- The seat on a tractor's gear case that its handle stem swivels on.
- Datum: the swivel axis and the case's flat top; x forward, y left.
- Case: M8 bolts at x = 36 and 75, y = ±62.
- Stem: turns on a level face 84 mm above the case. An M12 clamping rod comes down the axis into a weld nut underneath; a 12 mm locating pin stands at x = -40.
- Shift rod guide: two M6 bolts through an upright face on the right, at x = -28 and -6, 51 mm above the case.
- Reverse cable: an upright M6 adjuster at x = 79, y = 110, just above the case top.
- Load: 300 N down, up to 817 mm behind the axis, with the stem straight or swung 30 degrees to either side.
- Outdoors, with vibration. 3,000 a year.

A hat section gives the level seat, two upright walls and two feet from one sheet. The right wall takes the rod guide, and the left foot runs out to 120 mm to hold the cable adjuster.

The feet decide the steel. With the stem swung, the handle pulls a front bolt with about 2.3 kN. Between bolt head and wall the foot bends over 11 mm: 2,300 x 11 / (35 x 5² / 6), about 170 MPa. So it is 5 mm S355, laser-cut and bent to an inside radius of 7.5 mm.

The seat lies well behind the feet, so the walls lean back from one to the other. Their narrowest section is about 59 mm deep and bears some 45 MPa.

The nut and pin are welded in before powder coating, with the working faces masked. The nut's hole is 15 mm, because an M12 weld nut to DIN 929 has a 14.8 mm centring collar. A 13 mm hole would clear the rod, but it is 1.8 mm too small for the collar, and the nut wouldn't seat.

CAD program (OpenSCAD, mm):

```openscad
/* Stem mount. Its origin is the middle of the tractor's axle: the swivel axis is at x = -132, the case's flat top at z = 385. */

$fn = 96;
eps = 0.01;

TOP_Z = 385;
RIGHT_Y = -76;
MOUNT_BOLTS = [for (x = [-96, -57], y = [-62, 62]) [x, y]];
REVERSE_AT = [-30, 103, 268];
REVERSE_ARM = 23;
REVERSE_STOP = [REVERSE_AT.x - REVERSE_ARM, REVERSE_AT.y + 7];
MOUNT_Z = 469;
MOUNT_T = 5;
SWIVEL_X = -132;
SWIVEL_R = 40;
GUIDE_BOLTS = [[-160, 436], [-138, 436]];

inner = 42 - MOUNT_T;
outer = 42;
foot_z = TOP_Z + MOUNT_T;
roof_z = MOUNT_Z - MOUNT_T;

// Bends: inside radius, then outside radius
bend_in = 1.5 * MOUNT_T;
bend_out = 2.5 * MOUNT_T;

// Section of the bent sheet, in (y, z), with the radius of each corner
section = [
    [RIGHT_Y, TOP_Z, 0], [-inner, TOP_Z, bend_out], [-inner, roof_z, bend_in],
    [inner, roof_z, bend_in], [inner, TOP_Z, bend_out], [120, TOP_Z, 0],
    [120, foot_z, 0], [outer, foot_z, bend_in], [outer, MOUNT_Z, bend_out],
    [-outer, MOUNT_Z, bend_out], [-outer, foot_z, bend_in], [RIGHT_Y, foot_z, 0],
];

// Side view, in (x, z), with the radius of each corner
profile = [
    [-190, 480, 0], [-190, 428, 5], [-112, 402, 5], [-112, 380, 0],
    [-41, 380, 0], [-41, 428, 12], [-88, 456, 3], [-88, 480, 0],
];

function unit(v) = v / norm(v);

// Points of the arc that rounds corner p between its neighbours a and b
function corner(a, p, b, r) =
    r == 0 ? [p] :
    let (
        u = unit(a - p),
        v = unit(b - p),
        half = acos(u * v) / 2,
        centre = p + unit(u + v) * r / sin(half),
        first = p + u * r / tan(half) - centre,
        start = atan2(first.y, first.x),
        sweep = sign(cross(v, u)) * (180 - 2 * half),
        steps = ceil($fn * abs(sweep) / 360)
    )
    [for (i = [0 : steps])
        let (angle = start + sweep * i / steps)
        centre + r * [cos(angle), sin(angle)]];

// Polygon from a list of [x, y, radius]
module rounded_polygon(corners) {
    n = len(corners);
    xy = [for (c = corners) [c[0], c[1]]];
    polygon([
        for (i = [0 : n - 1])
            each corner(xy[(i + n - 1) % n], xy[i], xy[(i + 1) % n], corners[i][2])
    ]);
}

// Hole through a flat of the sheet whose underside is at z
module sheet_hole(at, z, d) {
    translate([at.x, at.y, z - eps])
        cylinder(d = d, h = MOUNT_T + 2 * eps);
}

module bent_sheet() {
    translate([-200, 0, 0])
        rotate([90, 0, 90])
            linear_extrude(170)
                rounded_polygon(section);
}

module side_view() {
    translate([0, 130, 0])
        rotate([90, 0, 0])
            linear_extrude(230)
                rounded_polygon(profile);
}

module mount() {
    difference() {
        intersection() {
            bent_sheet();
            side_view();
        }

        for (p = MOUNT_BOLTS)
            sheet_hole(p, TOP_Z, 9);

        for (p = GUIDE_BOLTS)
            translate([p.x, -30, p.y])
                rotate([90, 0, 0])
                    cylinder(d = 6.6, h = 15);

        sheet_hole([SWIVEL_X, 0], roof_z, 15);  // takes the weld nut's collar
        sheet_hole([SWIVEL_X - SWIVEL_R, 0], roof_z, 12.2);
        sheet_hole(REVERSE_STOP, TOP_Z, 6.5);  // stop of the reverse cable
    }
}

mount();
```
